The ball feed of a table tennis robot is driven through one pair of gears. This is the small one, on the motor.

- Heights are from the gearbox's face.
- Motor shaft: 6 mm, ending at 14, with one flat 2.5 from its axis from height 3 up.
- Mating gear: acetal, 48 teeth, module 1, 20 degrees, at height 6.3 to 14.3. Centre distance 36.
- Below: a plate up to 1.5, and screw heads 5.6 across up to 3.9, the nearest centred 12 from the axis.
- Above: a fixed boss at 14.3, which keeps the pinion from walking off.
- Speed 60 rpm in both directions. Torque 0.25 N m working, 0.75 N m stalled.
- It should need no screw; dry running, quiet.
- Yearly need: 4,000.

A centre distance of 36 with 48 teeth leaves 24 teeth for the pinion. I mould it in PA6, because nylon on acetal runs dry with less wear and noise than acetal on itself.

The teeth stand from height 5.8 to 13.8. They overlap the gear by 7.5 mm, clear the screw heads by 1.9 and stop 0.5 short of the boss above. They are thinned by 0.15 mm for backlash. A hub 11.5 across reaches 2.5 further down the shaft, between the screw heads, and makes the bore 10.5 long.

The bore has one flat and is cored from both ends, so it is tightest near its middle. There it is 0.05 mm under the shaft's radius and presses on; the mouths are open enough to start it.

Stalled, a tooth carries 0.75 / 0.012 = 62 N. At its tip this has a lever of 1.8 mm down to the top of the root's radius, where the tooth is 1.6 thick, with 7.5 of the width in mesh: 6 x 62 x 1.8 / (7.5 x 1.6²) = 35 MPa, under the 45 or so at which moist PA6 yields. Sharp corners at the roots would raise the stress and start cracks, so they have a radius of 0.3 mm, which ends below where the gear's teeth touch. It still raises the stress about 1.4 times: to 49 MPa in a stall, when the skin of the root yields a little, and to 16 at work. A thin web between rim and hub keeps the walls even, so the teeth shrink evenly.

CAD program (build123d, mm):

```python
"""Feed pinion. z = 0 is the lower end of the teeth, 5.8 above the gearbox's face; z runs away from the gearbox."""

import math
from build123d import *

DRAFT = 1
FINE_DRAFT = 0.6  # ribs, bosses and bores
SHAFT_D = 6
SHAFT_FLAT = 2.5
FEED_MODULE = 1
FEED_PINION_TEETH = 24
GEAR_W = 8
PINION_HUB = 2.5
BACKLASH = 0.3
TOOTH_ROOT_R = 0.3  # sharp roots would crack in a stall
ADD = Mode.ADD
CUT = Mode.SUBTRACT
SIDES = (1, -1)


def sin(angle):
    return math.sin(math.radians(angle))


def cos(angle):
    return math.cos(math.radians(angle))


def tan(angle):
    return math.tan(math.radians(angle))


def polar(radius, angle, about=(0, 0)):
    return about[0] + radius * cos(angle), about[1] + radius * sin(angle)


def outline(*corners):
    """A polygon from corners (x, y) or (x, y, radius)."""
    with BuildSketch() as sketch:
        Polygon(*[corner[:2] for corner in corners], align=None)
        for x, y, *radius in corners:
            if radius and radius[0]:
                fillet(sketch.vertices().sort_by_distance((x, y, 0))[0], radius[0])
    return sketch.sketch


def rectangle(x0, x1, y0, y1, radius=0):
    return outline((x0, y0, radius), (x1, y0, radius), (x1, y1, radius), (x0, y1, radius))


def drawn(sketch, z0, z1, draft=0, on=Plane.XY):
    """The solid of a sketch that lies at z0 and narrows by the draft on its way to z1."""
    with BuildPart() as solid:
        extrude(sketch, abs(z1 - z0), taper=draft)
    shape = solid.part if (solid.part.center().Z > 0) == (z1 > z0) else solid.part.mirror(Plane.XY)
    return shape.moved(on.location * Pos(0, 0, z0))


def draw(sketch, z0, z1, draft=0, mode=ADD, on=Plane.XY):
    add(drawn(sketch, z0, z1, draft, on), mode=mode)


def pin(at, z0, z1, d, draft=0, on=Plane.XY):
    """A round solid from z0 to z1, d across at z1 and wider at z0 by the draft."""
    base = Plane((*at, z0), z_dir=(0, 0, z1 - z0))
    length = abs(z1 - z0)
    shape = Solid.make_cone(d / 2 + length * tan(draft), d / 2, length, base) if draft else Solid.make_cylinder(d / 2, length, base)
    return shape.moved(on.location)


def posts(places, z0, z1, d, draft=FINE_DRAFT, on=Plane.XY):
    add([pin(at, z0, z1, d, draft, on) for at in places])


def holes(places, z0, z1, d, draft=0, on=Plane.XY):
    add([pin(at, z0, z1, d, draft, on) for at in places], mode=CUT)


def shaft_flat(side, play=0):
    return rectangle(side * (SHAFT_FLAT + play), side * SHAFT_D, -SHAFT_D, SHAFT_D)


def d_bore(play, flats=SIDES):
    """Bore for a 6 mm shaft with a flat toward +x (1), -x (-1) or both."""
    with BuildSketch() as bore:
        Circle(SHAFT_D / 2 + play)
        add([shaft_flat(side, play) for side in flats], mode=CUT)
    return bore.sketch


def gear_outline(module, teeth, phase=0):
    """Involute teeth of 20 degrees, the first at the angle phase."""
    pitch_r = module * teeth / 2
    base_r, root_r, tip_r = pitch_r * cos(20), pitch_r - 1.25 * module, pitch_r + module
    start_r = max(base_r, root_r)

    def half_tooth(radius):
        pressure = math.acos(base_r / radius)
        return math.degrees((math.pi * module - BACKLASH) / (4 * pitch_r) + tan(20) - math.radians(20) - math.tan(pressure) + pressure)

    flank = [(r, half_tooth(r)) for r in (start_r, (2 * start_r + tip_r) / 3, tip_r)]
    edges = []
    for k in range(teeth):
        middle = phase + 360 * k / teeth
        for side in SIDES:
            edges.append(Edge.make_three_point_arc(*[polar(r, middle + side * a) for r, a in flank]))
            if start_r > root_r:
                edges.append(Edge.make_line(*[polar(r, middle + side * flank[0][1]) for r in (root_r, start_r)]))
        edges.append(Edge.make_line(*[polar(tip_r, middle + side * flank[2][1]) for side in SIDES]))
        edges.append(Edge.make_line(polar(root_r, middle + flank[0][1]), polar(root_r, middle + 360 / teeth - flank[0][1])))
    with BuildSketch() as gear:
        make_face(edges)
        fillet([v for v in gear.vertices() if math.hypot(v.X, v.Y) < root_r + 0.01], TOOTH_ROOT_R)
    return gear.sketch


teeth = FEED_PINION_TEETH
phase = 180 / FEED_PINION_TEETH
hub = PINION_HUB
play = -0.05
flats = [1]

rim, waist = FEED_MODULE * (teeth / 2 - 1.25) - 2.2, (GEAR_W - hub) / 2
with BuildPart() as gear:
    draw(gear_outline(FEED_MODULE, teeth, phase), 0, GEAR_W)
    for face, floor in ((0, GEAR_W / 2 - 1.25), (GEAR_W, GEAR_W / 2 + 1.25)):
        holes([(0, 0)], face, floor, 2 * rim, DRAFT)
        posts([(0, 0)], floor, face or -hub, 11.5, DRAFT)
    for end in (-hub, GEAR_W):
        draw(d_bore(play + abs(end - waist) * tan(FINE_DRAFT), flats), end, waist, FINE_DRAFT, CUT)

result = gear.part
```
